The floor of a bait boat's hopper is a door that carries 1.5 kg of wet bait and falls open when a magnet lets go. From its hinge, a 4 mm rod across the boat, the opening runs from 8 to 148 mm aft and is 127 mm wide, in a flat roof 5 mm above the rod; the tunnel's walls stand 72.5 mm either side of the centre line, and bearing blocks hold the rod from 50.5 to 64.5 mm out. The magnet's face lies 172 mm aft and 4.5 mm up and meets a 44 x 25 x 3 mm steel keeper, which hangs on two rubber grommets made for 5.5 mm holes, 34 mm apart, in a 2 mm wall; a 12 x 4 mm foam pad beside it pushes the door off, and a fishing line leaves the hopper at the aft edge, 32 mm to starboard. Always wet, it may be folded forward by the lake bed, up against the battery bay: from about 34 mm ahead of the rod the roof slopes down, and from 82 mm on it runs level, 14 mm below the rod. Folded, the door must stay above the boat's keels, 61 mm below the rod. 3,000 are made a year.

Bait pulls with 15 N about 78 mm from the hinge, so the magnet carries 6.8 N and the door bends with at most 6.8 x 94 = 640 N mm. A 2.5 mm ABS plate with four lengthwise ribs 7.25 mm deep takes that at about 3 MPa. The ribs run out towards the hinge so that the door can fold forward. At their full depth they meet the battery bay after 164 degrees, when the keeper is still about 6 mm above the keels.

The leaf is 135 mm wide and overlaps the opening all round. Its raised rim stops 0.6 mm below the roof: the well is wet, so the gap only has to keep bait in, and a seal could stick. A notch in the aft rim passes the line.

A tongue 50 mm wide reaches aft to the magnet. Its tray has a 2 mm floor with the grommets' holes, and a shallow seat beside it locates the foam pad. Two knuckles, 44 mm either side of the centre, turn on the rod with at least 0.2 mm of play, so grit doesn't jam them. Everything is moulded in one piece.

The model, in FreeCAD:

```python
"""Hopper door. Its origin lies on the rod's axis, on the centre line; x to starboard, y forward, z up.

HINGE_Y, DOOR_AFT, MAGNET_Y and KICK_Y count forward from the boat's stern, HINGE_Z and TUNNEL_Z up from its keels.
"""

import math
import FreeCAD as App
import Part
from FreeCAD import Vector

BEAM = 380
BOW_Y = 538
RIB_COVE = 0.8
DRAFT = 1.5
SLOPE = math.tan(math.radians(DRAFT))
OVER_DECK = 211  # thickness of the auxiliary wall in rooted()
TUNNEL_Z = 66
HINGE_Y, HINGE_Z = 218, TUNNEL_Z - 5
ROD_D = 4
ROD_PLAY = 0.2
DOOR_T, DOOR_HALF, DOOR_AFT, DOOR_RIB = 2.5, 67.5, 64, 7.25
KNUCKLE_R, KNUCKLE_X, KNUCKLE_L = 4.3, 44, 12
BLOCK_W = 14
MAGNET_Y = 46
KEEPER_W = 44
KEEPER_L = 25
KEEPER_PITCH = 34
KEEPER_CORNER = 2
GROMMET_WAIST = 5.5
TRAY_T = 2
KICK_W = 12
KICK_L = 4
KICK_Y = 61.6
KICK_SINK = 0.3
PAD_CORNER = 3


def polygon(points):
    """A closed wire through the points."""
    return Part.makePolygon(points + points[:1])


def outline(shape, z, grow=0):
    """A trapezium with round corners: half widths aft and forward, aft and forward end, radius."""
    aft, fore, y0, y1, radius = shape
    corners = [Vector(-aft - grow, y0 - grow, z), Vector(aft + grow, y0 - grow, z), Vector(fore + grow, y1 + grow, z), Vector(-fore - grow, y1 + grow, z)]
    radius = max(radius + grow, 0.3)
    arcs = []
    for i, corner in enumerate(corners):
        back = (corners[i - 1] - corner).normalize()
        ahead = (corners[(i + 1) % 4] - corner).normalize()
        half = back.getAngle(ahead) / 2
        reach = radius / math.tan(half)
        middle = corner + (back + ahead).normalize() * (radius / math.sin(half) - radius)
        arcs.append((corner + back * reach, middle, corner + ahead * reach))
    edges = []
    for i, arc in enumerate(arcs):
        edges.append(Part.Arc(*arc).toShape())
        edges.append(Part.LineSegment(arc[2], arcs[(i + 1) % 4][0]).toShape())
    return Part.Wire(edges)


def ruled(*wires):
    return Part.makeLoft(list(wires), True, True)


def block(shape, z0, z1, grow=0, slope=SLOPE):
    """A trapezium that narrows from z0 to z1."""
    return ruled(outline(shape, z0, grow), outline(shape, z1, grow - slope * abs(z1 - z0)))


def oblong(width, length, radius, y=0):
    return (width / 2, width / 2, y - length / 2, y + length / 2, radius)


def rib(start, end, z0, z1, t, slope=SLOPE / 2):
    """A straight rib between two points, t thick at its edge z1."""
    a, b = Vector(*start), Vector(*end)
    along = (b - a).normalize()
    across = Vector(-along.y, along.x, 0)

    def ring(z, g):
        side = across * (t / 2 + g)
        return polygon([p + Vector(0, 0, z) for p in (a - along * g - side, b + along * g - side, b + along * g + side, a - along * g + side)])

    return ruled(ring(z0, slope * abs(z1 - z0)), ring(z1, 0))


def turned(x, *points):
    """A solid of revolution about the rod's axis from (radius, distance from x) corners."""
    face = Part.Face(polygon([Vector(x + s, 0, r) for r, s in points]))
    return face.revolve(Vector(0, 0, 0), Vector(1, 0, 0), 360)


def side_view(points, width):
    """(y, z) corners, drawn out across the boat."""
    return Part.Face(polygon([Vector(-width / 2, y, z) for y, z in points])).extrude(Vector(width, 0, 0))


def rooted(body, radius=RIB_COVE):
    """A rib with a cove round its root; the flat wall that carries it lies at z = 0, above it."""
    wall = Part.makeBox(2 * BOW_Y, 2 * BOW_Y, OVER_DECK, Vector(-BOW_Y, -BOW_Y, 0))
    joined = wall.fuse(body).Solids[0]
    root = [e for e in joined.Edges if abs(e.CenterOfMass.z) < 0.01 and e.Length < BOW_Y]
    return joined.makeFillet(radius, root).cut(wall)


def rod_bore(x):
    """For the hinge rod, through a knuckle at x; it widens outward."""
    length = BLOCK_W + 1
    radius = (ROD_D + ROD_PLAY) / 2
    outward = Vector(math.copysign(1, x), 0, 0)
    return Part.makeCone(radius + 0.009 * length, radius, length, Vector(x, 0, 0) + outward * (length / 2), outward * -1)


aft, fore, tongue = DOOR_AFT - HINGE_Y, -KNUCKLE_R - 1, MAGNET_Y - HINGE_Y
leaf = (DOOR_HALF, DOOR_HALF, aft, fore, 10)
lip = TUNNEL_Z - HINGE_Z - 0.6
door = block(leaf, 0, lip).cut(block(leaf, DOOR_T, lip, -2.2, -SLOPE))
door = door.makeFillet(DOOR_T / 2, [e for e in door.Edges if abs(e.CenterOfMass.z - DOOR_T) < 0.01])

# the tongue that carries the keeper
half = KEEPER_W / 2 + 3
door = door.fuse(block((half, half, tongue - KEEPER_L / 2 - 3, aft + 4, 3), 0, DOOR_T)).removeSplitter()

# four ribs, which run out toward the hinge so that the door can fold under the hull, and the knuckles
run_out = side_view([(-2, 0), (-2, -3), (-18, -DOOR_RIB), (-18, -DOOR_RIB - 1), (tongue - 9, -DOOR_RIB - 1), (tongue - 9, 0)], BEAM)
ribs = []
for x, start, end in ((8, tongue - 4, fore - 2), (KNUCKLE_X, aft + 3, -3)):
    for side in (-1, 1):
        ribs.append(rooted(rib((side * x, start), (side * x, end), 0, -DOOR_RIB, 1.8).common(run_out)))
door = door.fuse(ribs).removeSplitter()
for x in (-KNUCKLE_X, KNUCKLE_X):
    half = KNUCKLE_L / 2
    door = door.fuse(turned(x, (0, -half - 0.2), (KNUCKLE_R, -half + 0.1), (KNUCKLE_R, half - 0.1), (0, half + 0.2)))
    door = door.fuse(rib((x, fore - 1), (x, -1), 0, DOOR_T, KNUCKLE_L - 1.5)).removeSplitter()
    door = door.cut(rod_bore(x))
ribs = []
for x, y in ((DOOR_HALF - 6, aft + 6), (DOOR_HALF - 6, (aft + fore) / 2), (KNUCKLE_X, fore - 8)):
    ribs.append(rooted(rib((-x, y), (x, y), 0, -4.5, 1.6), RIB_COVE - 0.1))
door = door.fuse(ribs).removeSplitter()

# a seat for the kick pad, and a tray for the keeper with holes for its grommets
door = door.cut(block(oblong(KICK_W, KICK_L, PAD_CORNER / 2, KICK_Y - HINGE_Y), DOOR_T, DOOR_T - KICK_SINK, 0.2))
tray = oblong(KEEPER_W, KEEPER_L, KEEPER_CORNER, tongue)
door = door.fuse(block(tray, 0, -TRAY_T, 2.4)).removeSplitter()
door = door.cut(block(tray, DOOR_T, 0, 0.5))
for x in (-KEEPER_PITCH / 2, KEEPER_PITCH / 2):
    door = door.cut(Part.makeCylinder(GROMMET_WAIST / 2, TRAY_T + 2, Vector(x, tongue, -TRAY_T - 1)))

# a notch for the rig's line
door = door.cut(rib((32, aft - 1), (32, aft + 3), lip + 1, DOOR_T, 3))

result = door.removeSplitter()
Part.show(result)
```
